Design the tread for the drive wheel of a small warehouse robot. The axle runs 35 mm above the table.

The hub is a finished aluminium cylinder, 60 mm across and 58 long. Measured from its outer face, it has two grooves, each 3 mm wide and 1 deep, starting at 10 and 25. Keep at least 3 mm behind that face, because the body's skirt overlaps the wheel there. A fixed guard surrounds the wheel at a radius of 38 mm.

The wheel carries 100 N, with 400 N peaks, and drives with up to 1.3 N m. It often turns on the spot, and it crosses tile steps of 1.5 mm. It must grip smooth tiles and wear slowly. A worn wheel is replaced together with its hub. Yearly need: 6,000.

TPU grips, wears well and can be injection-moulded straight onto the primed hub, so there is no separate ring to stretch and glue. As hub and tread are replaced together, a permanent joint is acceptable.

The tread runs from 4 to 34 mm behind the hub's face and is 70 mm across, to suit the axle's height. That leaves 3 mm to the guard. It fills both grooves, which hold it against sideways creep. The bond takes the torque: 1.3 N m at a 30 mm radius is 43 N, over 5,650 mm² of hub.

The surface is crowned by 0.5 mm, so the wheel runs on its middle and scrubs less when it turns on the spot. The edges are rounded to 2 mm for the tile steps.

The model, in build123d:

```python
"""Tyre."""

from build123d import *

TYRE_D = 70
HUB_D = 60
TYRE_FROM, TYRE_W, TYRE_R, TYRE_CROWN = 4, 30, 2, 0.5
TYRE_KEYS, TYRE_KEY_W, TYRE_KEY_D = (10, 25), 3, 58  # grooves in the hub that the tread fills


def turned(points):
    """A solid about z from its half section (diameter, z)."""
    with BuildPart() as solid:
        with BuildSketch(Plane.XZ):
            Polygon(*[(d / 2, z) for d, z in points], align=None)
        revolve(axis=Axis.Z)
    return solid.part


def tyre_keys():
    return [turned([(TYRE_KEY_D, z), (HUB_D, z), (HUB_D, z + TYRE_KEY_W), (TYRE_KEY_D, z + TYRE_KEY_W)]) for z in TYRE_KEYS]


edge, ends = TYRE_D / 2 - TYRE_CROWN, (TYRE_FROM, TYRE_FROM + TYRE_W)
with BuildPart() as tyre:
    with BuildSketch(Plane.XZ) as section:
        with BuildLine():
            ThreePointArc((edge, ends[0]), (TYRE_D / 2, sum(ends) / 2), (edge, ends[1]))
            Polyline((edge, ends[1]), (HUB_D / 2, ends[1]), (HUB_D / 2, ends[0]), (edge, ends[0]))
        make_face()
        fillet(section.vertices().group_by(Axis.X)[-1], TYRE_R)
    revolve(axis=Axis.Z)
    add(tyre_keys())

result = tyre.part
```
